This housing guides a gripper's hook finger and carries its air cylinder. y runs inward from the mounting face, z up from the gripper's rim.

Mounting: a channel 44.2 mm wide and 2 to 5 mm deep, M5 threads at x ±16, z −22 and −60, with ±1 mm of height setting.

Finger: 9.8 mm thick, two axles 64 mm apart, each with two rollers 13 mm across and 4 mm wide, 11.8 mm apart. From the upper axle, the tip's end lies 30 mm inward and 59 down; the cylinder's pin 45.5 outward and 104 down.

Cylinder: a 9.8 mm lug on a 4 mm pin at y −29.5, z 1.5; rod axis 33 mm beside that pin, 111.5 mm from it to the finger's pin with the rod in, stroke 40 mm, pull 247 N.

The tip must pass outside the gripped moulding's rim edge at y 4, go 8 mm under it, then rise straight towards a pad at z −76.5. The moulding's rim is 3 to 6 mm thick. No grease. 54 a year.

Two slots per cheek turn one stroke into a swing and a lift. The upper slot is straight, at y −18. The lower one has its straight on the same line, from about z −83 to −97, so there the finger stands upright and rises. Its lower crank ends 12 mm further out: rod out, the tip's end is 3.6 mm short of the rim's edge. The upper crank, 8 mm out, draws the tip back when no moulding is there.

It is a fork with 5 mm cheeks and a 10 mm gap, milled from 7075-T6. Hard anodising lets the rollers run dry. The slots are 13.6 mm wide and run on 2 and 3 mm past the stroke for the cylinder's tolerances.

A 7.5 mm back joins the cheeks and stops at z −62, where the finger reaches through. The 5 mm flanges have 9 × 5.5 mm screw slots, for ±1.75 mm of height, and pilot holes for pinning.

The model, in build123d:

```python
"""Cam housing."""

import functools
import math
from collections import namedtuple
from build123d import *

DOWN = (Align.CENTER, Align.CENTER, Align.MAX)
M3 = 3
M4 = 4
M5 = 5
M6 = 6
CLEAR = {M3: 3.4, M4: 4.5, M5: 5.5, M6: 6.6}
FORK_LEAD = 0.5
STROKE = 40
CYL_LENGTH = 79
ROD_OUT = 6
CAP_T = 9
LUG_REACH = 33
HOUSING_W, GAP, HOUSING_DEPTH, HOUSING_TOP, HOUSING_FOOT, BACK_T = 20, 10, 40, 7, -129, 7.5
BACK_END, BACK_CORNER = -62, 4.5
HEEL, TOE, CREST = (20, 18), 6, 4  # chamfers: lower back, lower front, upper back and front
FLANGE_W, FLANGE_T, FLANGE_TOP, FLANGE_FOOT = 44, 5, -10, -72
FLANGE_X, FLANGE_SCREWS_Z, FLANGE_SLOT = 16, (-22, -60), 9
FLANGE_MIDDLE, FLANGE_PILOT = sum(FLANGE_SCREWS_Z) / 2, 3.8
PIVOT_Y, PIVOT_Z = -29.5, 1.5
ROLLER_D = 13
SLOT_PLAY = 0.3  # at each side of a roller; the rod pulls off centre and so keeps each roller on one wall
SLOT_W, SLOT_Y, SLOT_KICK, SLOT_BEND = ROLLER_D + 2 * SLOT_PLAY, -18, 8, 9
OVERRUN_IN, OVERRUN_OUT = 2, 3  # the slots run on past both ends of the stroke: the cylinder's stroke may be 1.5 long, and its rod 1.3 long or short
Cam = namedtuple("Cam", "slant straight_y straight kick")
CAM = Cam(0, SLOT_Y, (9, 30), 12)  # the lower crank runs 4 further out than the upper, so that the open tip stands clear of the moulding's way
AXLE_SPAN = 64
TAIL_Y = -45.5
TAIL_Z = -104
PIN_D = 4
CLEVIS_PIN = 22
FINGER_LEAN = math.degrees(math.asin(SLOT_KICK / AXLE_SPAN))
ROD_REACH = CAP_T / 2 + CYL_LENGTH + ROD_OUT + CLEVIS_PIN
TAIL = Vector(0, TAIL_Y, TAIL_Z).rotate(Axis.X, -FINGER_LEAN)
TAIL_OUT = PIVOT_Y - SLOT_Y - TAIL.Y
AXLE_TOP = PIVOT_Z - TAIL.Z - math.sqrt(LUG_REACH**2 + ROD_REACH**2 - TAIL_OUT**2)


def near(items, *points):
    """The vertices or edges that lie nearest to the points."""
    return [items.sort_by_distance(point)[0] for point in points]


def slot_way(cam):
    """Down the upper slot, in the housing's side view."""
    return Vector(0, -1).rotate(Axis.Z, -cam.slant)


def finger_point(axle, kick, y, z):
    """A point of the finger in the housing's side view, with the lower axle that far outside the upper."""
    return axle + Vector(y, z).rotate(Axis.Z, -math.degrees(math.asin(kick / AXLE_SPAN)))


def axle_ends(cam):
    """The upper axle with the rod in and with the rod out."""
    top, down = Vector(SLOT_Y, AXLE_TOP), slot_way(cam)
    arm = finger_point(top, cam.kick, TAIL_Y, TAIL_Z) - Vector(PIVOT_Y, PIVOT_Z)
    return top, top + down * (math.sqrt(LUG_REACH**2 + (ROD_REACH + STROKE) ** 2 - arm.cross(down).length ** 2) - arm.dot(down))


def cam_track(cam, overrun=0):
    """Centre line of the lower slot: in over the upper ramp, straight down, out over the lower ramp."""
    top, low = (finger_point(axle, kick, 0, -AXLE_SPAN) for axle, kick in zip(axle_ends(cam), (SLOT_KICK, cam.kick)))
    first, last = (Vector(cam.straight_y, top.Y - drop) for drop in cam.straight)
    with BuildLine(mode=Mode.PRIVATE) as track:
        FilletPolyline(top + (top - first).normalized() * overrun, first, last, low, radius=SLOT_BEND)
    return track.wire()


def cam_housing(cam, foot, corner, mouth_end):
    """A fork with two slotted cheeks and two flanges; foot: the corners of the cheeks below the flanges, from front to back."""
    top, low = axle_ends(cam)
    down, roller = slot_way(cam), finger_point(low, cam.kick, 0, -AXLE_SPAN)
    with BuildPart() as housing:
        with BuildSketch(Plane.YZ) as side:
            Polygon((0, HOUSING_TOP - CREST), (-CREST, HOUSING_TOP), (-HOUSING_DEPTH + CREST, HOUSING_TOP), (-HOUSING_DEPTH, HOUSING_TOP - CREST), *foot, align=None)
            fillet(near(side.vertices(), *foot), corner)
        extrude(amount=HOUSING_W / 2, both=True)
        with Locations((0, -FLANGE_T / 2, FLANGE_TOP)):
            Box(FLANGE_W, FLANGE_T, FLANGE_TOP - FLANGE_FOOT, align=DOWN)
        with Locations((0, -BACK_T, HOUSING_TOP)):  # the gap between the cheeks
            Box(GAP, 2 * HOUSING_DEPTH, HOUSING_TOP - HOUSING_FOOT, align=(Align.CENTER, Align.MAX, Align.MAX), mode=Mode.SUBTRACT)
        with BuildSketch(Plane.XZ.offset(HOUSING_DEPTH)):  # its lead-in for the finger and the lug
            SlotCenterPoint((0, mouth_end / 2 + HOUSING_TOP), (0, mouth_end), GAP + 2 * FORK_LEAD)
        extrude(amount=-2 * FORK_LEAD, taper=45, mode=Mode.SUBTRACT)
        with BuildSketch(Plane.XZ):  # from BACK_END down the back is open for the finger
            with Locations((0, BACK_END)):
                RectangleRounded(GAP, -HOUSING_FOOT, BACK_CORNER, align=(Align.CENTER, Align.MAX))
        extrude(amount=BACK_T, mode=Mode.SUBTRACT)
        with BuildSketch(Plane.YZ):  # the cam slot and the straight slot above it
            SlotArc(cam_track(cam, OVERRUN_IN), SLOT_W)
            for start, end in ((roller, roller + down * OVERRUN_OUT), (top - down * OVERRUN_IN, low + down * OVERRUN_OUT)):
                SlotCenterPoint((start + end) / 2, end, SLOT_W)
        extrude(amount=HOUSING_W / 2, both=True, mode=Mode.SUBTRACT)
        with Locations(Plane.YZ * Pos(PIVOT_Y, PIVOT_Z)):
            Hole(PIN_D / 2)
        with BuildSketch(Plane.XZ):
            with Locations(*[(x, z) for x in (-FLANGE_X, FLANGE_X) for z in FLANGE_SCREWS_Z]):
                SlotOverall(FLANGE_SLOT, CLEAR[M5], rotation=90)
            with Locations((-FLANGE_X, FLANGE_MIDDLE), (FLANGE_X, FLANGE_MIDDLE)):
                Circle(FLANGE_PILOT / 2)
        extrude(amount=FLANGE_T, mode=Mode.SUBTRACT)
    return housing.part


@functools.cache
def make_cam_housing():
    foot = [(-HOUSING_DEPTH, HOUSING_FOOT + TOE), (TOE - HOUSING_DEPTH, HOUSING_FOOT), (-HEEL[0], HOUSING_FOOT), (0, HOUSING_FOOT + HEEL[1])]
    return cam_housing(CAM, foot, TOE, HOUSING_FOOT)


result = make_cam_housing()
```
